This part closes a sewer crawler's rear and carries its tip-up tether connector. Datum: centre of the frame's rear face; y rearward, z up.
- Frame face 85 x 72 mm: M4 threads at x = ±37.3, z = ±23; 4 mm dowels at x = ±37.3, z = 11.
- On that face, electronics 58 mm wide, corners rounded to 2 mm, z = -17 to 28, 23 mm deep, but only 14.3 mm near x = -14 above z = 15, plus leads that come out at z = -24.5.
- Connector: 38 mm across with a ball end, 32 mm over its flats, which end 44.5 mm from the hinge axis. It swings from level to straight up about y = 52, z = 0, and needs a stop at each end.
- Two hollow hinge pins with O-rings, 16 mm across, 17 beyond x = 20.5. The tether's cores leave them at x = ±25. Their flanges take M3 screws 11.5 mm before and behind the axis.
- A sealed hood on top, with an opening of 57 x 14 mm about y = 15: M3 screws at x = ±35, y = 15; leads rise at x = -14.
- An M8 tow stud enters from below at y = 62.
- Tether load 900 N, from straight back to straight up. Electronics dry, connector in sewage.

The housing is a dry box in front and a wet slot behind. The box is 60 x 58.5 mm and 30 mm deep, which leaves room for leads behind the electronics.

The slot is 32.3 mm wide. Its floor lies 0.1 mm under the connector and stops it level; its front wall stops it upright. Between slot and box stand 2.9 mm of metal. The cores go round the slot, through 9 mm holes from the box into the hinge bores. Those bores step from 17 to 16 mm just inboard of the core holes, so the pins' inner O-rings pass the holes' edges untouched.

Milling from all six sides suits 150 a year, and anodised aluminium resists the wet while its film is whole. Where the steel connector rubs through it at the stops, the brass frame and hinge pins speed pitting, so the slot wants grease, and its 2.9 mm front wall a look at each service. The four M4 screws bear 34 mm behind the joint. A pull straight up makes 900 x 0.052 = 47 N m there, about 380 N on the worst screw, or 460 N when the pull stands at 55 degrees, while the dowels take the shear.

CAD program (CadQuery, mm):

```python
"""Tail housing. The frame's rear face, y = 0 in the brief, lies at y = 380 here."""

import math
import cadquery as cq

PITCH = {2: 0.4, 2.5: 0.45, 3: 0.5, 4: 0.7, 5: 0.8, 6: 1, 8: 1.25}
CLEARANCE = {2: 2.4, 2.5: 2.9, 3: 3.4, 4: 4.5, 5: 5.5, 6: 6.6, 8: 9}
COUNTERBORE = {2.5: 5, 3: 6, 4: 8, 5: 10}
GROOVE_W = 2.6
GROOVE_DEEP = 1.5
GROOVE_OUT = 2.5
RING_RAMP = 30
CORE_X = 42.5
BODY_Z = 36
REAR_Y = 380
TAIL_END, TAIL_ROOM, TAIL_ROOM_DEEP = REAR_Y + 76, (-30, 30, -29.5, 29), 30
TAIL_SCREWS, TAIL_SEAT_Y = [(x, z) for x in (-37.3, 37.3) for z in (-23, 23)], REAR_Y + 34
TAIL_DOWELS = [(-37.3, 11), (37.3, 11)]
LEAD_X = 25
LEAD_WAY_D = 9
HINGE_Y = REAR_Y + 52
SHELL_D = 38
SHELL_FLAT = 16
HINGE_D = 16
SLOT_FLOOR = -SHELL_D / 2 - 0.1
HINGE_SCREW_R = 11.5
HINGE_SCREWS = [(HINGE_Y + side * HINGE_SCREW_R, 0) for side in (-1, 1)]
HINGE_OUTER_D, HINGE_STEP = 17, 20.4  # the bore is wider at the lead's way, so that the inner O-rings pass it untouched
HOOD_Y = (REAR_Y + 2, REAR_Y + 28)
HOOD_MID = sum(HOOD_Y) / 2
HOOD_SCREWS = [(-35, HOOD_MID), (35, HOOD_MID)]
HOOD_WAY = (-14, HOOD_MID)
HOOD_WAY_D = 13
BRIDLE, BRIDLE_THREAD = (0, REAR_Y + 62), 10

TAIL_OPENING = (*TAIL_ROOM, 5)
HOOD_OPENING = (-28.5, 28.5, HOOD_MID - 7, HOOD_MID + 7, 3.3)


def cutter(*corners):
    """A round tool from corners (diameter, z), its top at the first corner."""
    points = [(0, corners[0][1])] + [(d / 2, z) for d, z in corners]
    return cq.Workplane("XZ").polyline(points).close().revolve(360, (0, 0, 0), (0, 1, 0))


def ramp(wide, narrow, degrees=RING_RAMP):
    """The length of a cone between two bores."""
    return (wide - narrow) / 2 / math.tan(math.radians(degrees))


def tapped(d, engaged, pitch=None):
    """A blind tapped hole for a screw that enters so far."""
    pitch = pitch or PITCH[d]
    core, thread = round(d - pitch + 0.001, 2 if d < 3 else 1), engaged + 1.5 * pitch
    drilled = thread + 1.5 * pitch + 0.1
    return cutter((d, 0), (d, -thread), (core, -thread), (core, -drilled), (0, -drilled - 0.3 * core))


def drill(body, tool, normal, places):
    """Cuts the tool into faces that look along normal."""
    for place in places:
        plane = cq.Plane(origin=place, normal=normal)
        body = body.cut(cq.Workplane(obj=tool.val().moved(cq.Location(plane))))
    return body


def patch(u0, u1, v0, v1, radius, out=0):
    """A rounded rectangle between two pairs of coordinates, widened by out."""
    return (
        cq.Sketch()
        .push([((u0 + u1) / 2, (v0 + v1) / 2)])
        .rect(u1 - u0 + 2 * out, v1 - v0 + 2 * out)
        .reset()
        .vertices()
        .fillet(radius + out)
    )


def groove(face, opening):
    """The O-ring groove round an opening."""
    outer = face.placeSketch(patch(*opening, GROOVE_OUT + GROOVE_W / 2)).extrude(-GROOVE_DEEP)
    inner = face.placeSketch(patch(*opening, GROOVE_OUT - GROOVE_W / 2)).extrude(-GROOVE_DEEP)
    return outer.cut(inner)


rear = cq.Workplane("XZ", origin=(0, REAR_Y, 0))
seat = cq.Workplane("XZ", origin=(0, TAIL_SEAT_Y, 0))
top = cq.Workplane("XY", origin=(0, 0, BODY_Z))

slot = patch(-SHELL_FLAT - 0.15, SHELL_FLAT + 0.15, HINGE_Y - SHELL_D / 2 - 0.1, TAIL_END + 10, 8.5)

tail = (
    cq.Workplane("XY", origin=(0, REAR_Y, 0))
    .box(2 * CORE_X, TAIL_END - REAR_Y, 2 * BODY_Z, centered=(True, False, True))
    .cut(top.placeSketch(slot).extrude(SLOT_FLOOR - BODY_Z))
    .cut(rear.placeSketch(patch(*TAIL_OPENING)).extrude(-TAIL_ROOM_DEEP))
    .cut(groove(rear, TAIL_OPENING))
    .cut(groove(top, HOOD_OPENING))
    # ways for the tether's cores
    .cut(rear.pushPoints([(-LEAD_X, 0), (LEAD_X, 0)]).circle(LEAD_WAY_D / 2).extrude(REAR_Y - HINGE_Y))
    .cut(rear.pushPoints(TAIL_SCREWS).circle(CLEARANCE[4] / 2).extrude(REAR_Y - TAIL_SEAT_Y))
    .cut(seat.pushPoints(TAIL_SCREWS).circle(COUNTERBORE[4] / 2).extrude(TAIL_SEAT_Y - TAIL_END))
    .cut(top.pushPoints([HOOD_WAY]).circle(HOOD_WAY_D / 2).extrude(TAIL_ROOM[3] - BODY_Z))
)

dowel_hole = cutter((4.1, 0), (4.1, -6), (0, -6 - 0.3 * 4.1))
tail = drill(tail, dowel_hole, (0, -1, 0), [(x, REAR_Y, z) for x, z in TAIL_DOWELS])

# half of the hinge's bore, whose mouth and step lead the O-rings in
mouth_d = HINGE_OUTER_D + 1.2
step = HINGE_STEP - CORE_X
hinge_bore = cutter(
    (mouth_d, 0),
    (HINGE_OUTER_D, -ramp(mouth_d, HINGE_OUTER_D)),
    (HINGE_OUTER_D, step),
    (HINGE_D, step - ramp(HINGE_OUTER_D, HINGE_D)),
    (HINGE_D, -CORE_X),
    (0, -CORE_X),
)
for side in (-1, 1):
    tail = drill(tail, hinge_bore, (side, 0, 0), [(side * CORE_X, HINGE_Y, 0)])
    tail = drill(tail, tapped(3, 5), (side, 0, 0), [(side * CORE_X, y, z) for y, z in HINGE_SCREWS])

tail = drill(tail, tapped(3, 6), (0, 0, 1), [(x, y, BODY_Z) for x, y in HOOD_SCREWS])
tail = drill(tail, tapped(8, BRIDLE_THREAD), (0, 0, -1), [(*BRIDLE, -BODY_Z)])

result = tail
```
